This floor of a robot cell, 30 a year and at most 150 kg each, covers a frame 1,880 × 1,380 mm and carries a robot that tips it with up to 157 N m. From its front edge's middle, M8 threads below lie at x ±872.5, ±917.5 and ±400, y 22.5 and 1,357.5, and at x −470, 25 and 470, y 400 and 980; above stand the robot (x 0, y 1,083: a 14 mm foot, four M8×30 screws on a 152 mm circle at 45° to the x axis, 6 mm dowels at x ±79), two guide rails (20 mm wide, x ±420, M5 every 60 mm from y 140 to 860), a screw drive (M5 at x ±15, y 377 to 677, every 100), a chain bracket (M5 at −520, 1,012) and an upper frame held by twelve M6 screws along the edges (x ±240 and ±700, y 22.5 and 1,357.5; x ±917.5, y 290 and 1,090). Five 40 mm cable bushes pass through at (−22, 1,267), (−520, 940), (±860, 125) and (−75, 140), and hands touch its rim.

The deck must be stiff under the robot and still weigh less than 150 kg. In 6061-T6, 19.05 mm thick, it weighs 1.88 × 1.38 × 0.01905 × 2,700 = 133 kg. Steel of equal stiffness would be 13.2 mm thick and weigh 269 kg.

The thickness also serves the threads. The robot's M8×30 screws reach 16 mm into the plate, two diameters, as aluminium wants. The M5 threads for rails, drive and chain are blind, 10 mm deep.

Eighteen countersunk M8 screws hold the deck to the frame, flush, so that the upper frame can stand on them. Three reamed holes beside the left rail take dowels, against which the rail is pushed straight.

The outline and the cable holes are cut by laser, the rim's edges are broken by 0.3 mm for hands, and all other holes are drilled in a jig. The plate is then anodised.

The model, in FreeCAD:

```python
"""Deck."""

import math

import FreeCAD as App
import Part
from FreeCAD import Vector

Z = Vector(0, 0, 1)
PITCH = {2: 0.4, 2.5: 0.45, 3: 0.5, 4: 0.7, 5: 0.8, 6: 1, 8: 1.25, 12: 1.75}
TAP_DRILL = {2: 1.6, 2.5: 2.05, 3: 2.5, 4: 3.3, 5: 4.2, 6: 5, 8: 6.8, 12: 10.2}
CLEARANCE = {2: 2.4, 2.5: 2.9, 3: 3.4, 4: 4.5, 5: 5.5, 6: 6.6, 8: 9}
SUNK_HEAD = 2.24  # ISO 10642: head across, in diameters
EDGE_BREAK = 0.3  # on the cut edges of sheet and plate that a hand meets


def ring_of(count, radius, start=0):
    angles = [math.radians(start + 360 * k / count) for k in range(count)]
    return [Vector(radius * math.cos(a), radius * math.sin(a), 0) for a in angles]


def grid(xs, ys):
    return [Vector(x, y, 0) for x in xs for y in ys]


def both(value):
    return (-value, value)


BOX_BACK = 140
FOOT_CIRCLE = 152
BASE_FLOOR = 4  # stock under the foot
BOX_DRAFT = 1.2
BASE_SOCKET_H = 110
PLUG_ELBOW = 42  # from the robot's terminal box to the bend of its angled plug
BASE_SOCKET = Vector(-BOX_BACK - 4 + (BASE_SOCKET_H + BASE_FLOOR) * math.tan(math.radians(BOX_DRAFT)), -22, BASE_SOCKET_H)
BASE_DOWELS = grid([0], both(79))


def foot_points():
    return ring_of(4, FOOT_CIRCLE / 2, 45)


WIDTH, DEPTH = 1880, 1380
P = 45  # the profiles' grid
DECK_T = 19.05
CROSS_MEMBERS = (-470, 25, 470)
LONG_SILL_SCREWS, SIDE_SILL_SCREWS = (-700, -240, 240, 700), both(400)
EDGE_IN = WIDTH / 2 - P / 2

ARM_AT = Vector(0, 1083, 0)
FIXTURE_AT = Vector(0, 327, 0)
GUIDES = both(420)
GUIDE_Y = 500
GUIDE_W = 20
GUIDE_SCREWS = grid([0], range(-360, 361, 60))
GUIDE_PINS = grid([GUIDES[0] - GUIDE_W / 2 - 3], [GUIDE_Y + y for y in (-330, -30, 330)])  # the left rail is pushed against them; the right one is tightened as the carriages run along it
DRIVE_SCREWS = grid(both(15), range(50, 351, 100))
CHAIN_X = -520
CHAIN_FOOT = 1000
CABLE_WAYS, WAY_D = [Vector(BASE_SOCKET.y, ARM_AT.y - BASE_SOCKET.x + PLUG_ELBOW, 0), Vector(CHAIN_X, CHAIN_FOOT - 60, 0), *grid(both(860), [125]), Vector(-75, 140, 0)], 40
DECK_POSTS = grid((*both(EDGE_IN), *both(EDGE_IN - P)), (P / 2, DEPTH - P / 2))
DECK_RAILS = grid(both(400), (P / 2, DEPTH - P / 2)) + grid(CROSS_MEMBERS, (400, 980))
SILL_POINTS = grid(LONG_SILL_SCREWS, (P / 2, DEPTH - P / 2)) + grid(both(EDGE_IN), [DEPTH / 2 + y for y in SIDE_SILL_SCREWS])
PIN_FITS = (-0.02, 0.03)  # of a pair of pins, the round one is pressed in; the diamond one is turned into line and bonded
BASE_PLACE = App.Placement(ARM_AT, App.Rotation(Z, -90))


def moved(where, points):
    return [where.multVec(p) for p in points]


def through_holes(points, d):
    tool = Part.makeCylinder(d / 2, DECK_T + 2, Vector(0, 0, -1))
    return [tool.translated(p) for p in points]


def sunk_holes(points, thread):
    r, head = CLEARANCE[thread] / 2, SUNK_HEAD * thread / 2
    neck = DECK_T - (head - r)
    shank = Part.makeCylinder(r, neck + 1, Vector(0, 0, -1))
    sink = Part.makeCone(r, head + 1, head - r + 1, Vector(0, 0, neck))
    tool = shank.fuse(sink)
    return [tool.translated(p) for p in points]


def blind_taps(points, thread, depth):
    r = TAP_DRILL[thread] / 2
    pilot_depth = depth + 3 * PITCH[thread]
    bottom = DECK_T - pilot_depth
    threaded = Part.makeCylinder(thread / 2, depth + 1, Vector(0, 0, DECK_T - depth))
    pilot = Part.makeCylinder(r, pilot_depth - depth, Vector(0, 0, bottom))
    tip = Part.makeCone(r, 0, 0.6 * r, Vector(0, 0, bottom), -Z)
    tool = threaded.fuse(pilot).fuse(tip)
    return [tool.translated(p) for p in points]


def deck_holes():
    dowels = []
    for p, fit in zip(moved(BASE_PLACE, BASE_DOWELS), PIN_FITS):
        dowels += through_holes([p], 6 + fit)
    dowels += through_holes(GUIDE_PINS, 6 + PIN_FITS[0])
    shuttle = [Vector(x, GUIDE_Y, 0) + p for x in GUIDES for p in GUIDE_SCREWS] + [FIXTURE_AT + p for p in DRIVE_SCREWS] + [Vector(CHAIN_X, CHAIN_FOOT + 12, 0)]
    bolts = through_holes(moved(BASE_PLACE, foot_points()), 8) + through_holes(SILL_POINTS, 6) + blind_taps(shuttle, 5, 10)
    return sunk_holes(DECK_POSTS + DECK_RAILS, 8) + bolts + dowels


piece = Part.makeBox(WIDTH, DEPTH, DECK_T, Vector(-WIDTH / 2, 0, 0))
piece = piece.makeFillet(3, [e for e in piece.Edges if e.BoundBox.ZLength > DECK_T / 2])
piece = piece.makeChamfer(EDGE_BREAK, [e for e in piece.Edges if e.BoundBox.ZLength < DECK_T / 2])
piece = piece.cut(through_holes(CABLE_WAYS, WAY_D) + deck_holes())

result = piece.removeSplitter()
Part.show(result)
```
